- Closes the rear end of a machine guard between two rounded corners, above a low skirt. Datum: the middle of the machine, at floor level.
- Corners: upright bars beside x = ±1090 mm, with M8 threads 22 mm in from the outer face, at heights 560, 900 and 1260.
- Skirt: its flanged top is at height 275, with M8 screws at x = ±330 and ±980, 22 mm in from the outer face. The guard's top is at 1380.
- A window panel, 1260 x 730 mm, comes against the inner face with its middle at height 950. It has M5 nuts at x = ±195 and ±585, heights 602 and 1298.
- An oil pump and an air unit, under 5 kg each, hang outside at x = 880, heights 600 and 940. Each has two M8 screws 120 mm apart.
- Ribs of steel tube, 30 x 20 x 2 mm, are stitch welded to the inner face: uprights at x = ±660, a level one between them at height 460, and level ones 360 mm long at x = ±880, heights 460, 730 and 1100. A further upright at x = ±880 is welded across these.
- People lean on it, and chips strike it. 30 a year.

One sheet spans the whole end, 2180 x 1105 mm, so no joint crosses it to leak chips. At each corner, though, the folds stop short of each other and leave a hole about 8 mm square; the two lower ones must be filled with sealant once the wall is up. It is 2 mm DC01, cut by laser and folded 40 mm inward on every edge. The folds stiffen the rim and carry the M8 screws to corners and skirt, 22 mm in from the face. Between the folds the bare sheet is too limp to lean on; there the welded ribs stiffen it.

The window opening is 1190 x 660 mm. That leaves the window panel a 35 mm lap all round, with its screws 18 mm from the opening's upper and lower edges. A broken pane can be changed with its panel, while the wall stays up.

Pump and air unit get plain 9 mm holes, for screws with nuts behind; 2 mm of sheet is too thin to thread for M8. The opening ends at x = 595 mm, so both units hang on unbroken sheet.

CAD program (CadQuery, mm):

```python
"""Rear wall, from the middle of the machine at floor level: x to the left as seen from outside, y up, z inward from the outer face."""

import math

import cadquery as cq


def both(half, about=0):
    return about - half, about + half


def row(pitch, count, about=0):
    return [about + pitch * (k - (count - 1) / 2) for k in range(count)]


def grid(us, vs):
    return [(u, v) for u in us for v in vs]


CLEAR = {3: 3.4, 4: 4.5, 5: 5.5, 6: 6.6, 8: 9, 10: 11, 12: 13.5, 16: 17.5, 20: 22, 24: 26}
REAR_MOUNTS = both(60)
SHEET, WIDE_BEND = 2, 6  # the inside radius of the long folds
GUARD_W = 2600
GUARD_H = 1380
CORNER_R = 210
FLANGE = 40
FLANGE_HOLE = 22
SKIRT_H = 275
END_HALF = GUARD_W / 2 - CORNER_R
WALL_BOLT_ZS = (560, 900, 1260)
END_SKIRT_BOLTS = (*both(330), *both(980))
REAR_WINDOW = (1260, 730)
REAR_WINDOW_Z = 950
REAR_WINDOW_SCREWS = grid(row(390, 4), both(348, REAR_WINDOW_Z))
SERVICE_X, SERVICE_ZS = 880, {"Oil pump": 600, "Air unit": 940}


def around(centres, pattern):
    return [(u + a, v + b) for u, v in centres for a, b in pattern]


def lip(middle, inward, way, length):
    """A fold along one edge of the skin, centred on `middle` and turned up to the flange's depth."""
    bend, s = WIDE_BEND + SHEET, math.sqrt(0.5)
    return (
        cq.Workplane(cq.Plane(origin=middle, xDir=inward, normal=way))
        .moveTo(0, 0)
        .threePointArc((-bend * s, bend - bend * s), (-bend, bend))
        .lineTo(-bend, FLANGE)
        .lineTo(-WIDE_BEND, FLANGE)
        .lineTo(-WIDE_BEND, bend)
        .threePointArc((-WIDE_BEND * s, bend - WIDE_BEND * s), (0, SHEET))
        .close()
        .extrude(length / 2, both=True)
    )


def tray():
    """A square-cornered panel on z = 0 with every edge folded up."""
    bend = WIDE_BEND + SHEET
    width, height = 2 * (END_HALF - bend), GUARD_H - SKIRT_H - 2 * bend
    mid = (SKIRT_H + GUARD_H) / 2
    skin = cq.Workplane("XY").center(0, mid).rect(width, height).extrude(SHEET)
    return (
        skin.union(lip((0, mid - height / 2, 0), (0, 1, 0), (1, 0, 0), width - 2))
        .union(lip((width / 2, mid, 0), (-1, 0, 0), (0, 1, 0), height - 2))
        .union(lip((0, mid + height / 2, 0), (0, -1, 0), (-1, 0, 0), width - 2))
        .union(lip((-width / 2, mid, 0), (1, 0, 0), (0, -1, 0), height - 2))
    )


def drill(points, d):
    return cq.Workplane("XY").pushPoints(points).circle(d / 2).extrude(SHEET)


w, h = REAR_WINDOW
window = (
    cq.Workplane("XY")
    .center(0, REAR_WINDOW_Z)
    .rect(w - 70, h - 70)
    .extrude(SHEET)
    .edges("|Z")
    .fillet(10)
)

# The bolts of both end walls are in line
end_wall_bolts = (
    cq.Workplane("YZ")
    .pushPoints(grid(WALL_BOLT_ZS, (FLANGE_HOLE,)))
    .circle(CLEAR[8] / 2)
    .extrude(END_HALF + 1, both=True)
)
skirt_bolts = (
    cq.Workplane("XZ", origin=(0, SKIRT_H, 0))
    .pushPoints(grid(END_SKIRT_BOLTS, (FLANGE_HOLE,)))
    .circle(CLEAR[8] / 2)
    .extrude(-SHEET)
)
service_mounts = around(grid((SERVICE_X,), SERVICE_ZS.values()), grid(REAR_MOUNTS, (0,)))

result = (
    tray()
    .cut(window)
    .cut(end_wall_bolts)
    .cut(skirt_bolts)
    .cut(drill(REAR_WINDOW_SCREWS, CLEAR[5]))
    .cut(drill(service_mounts, CLEAR[8]))
)
```
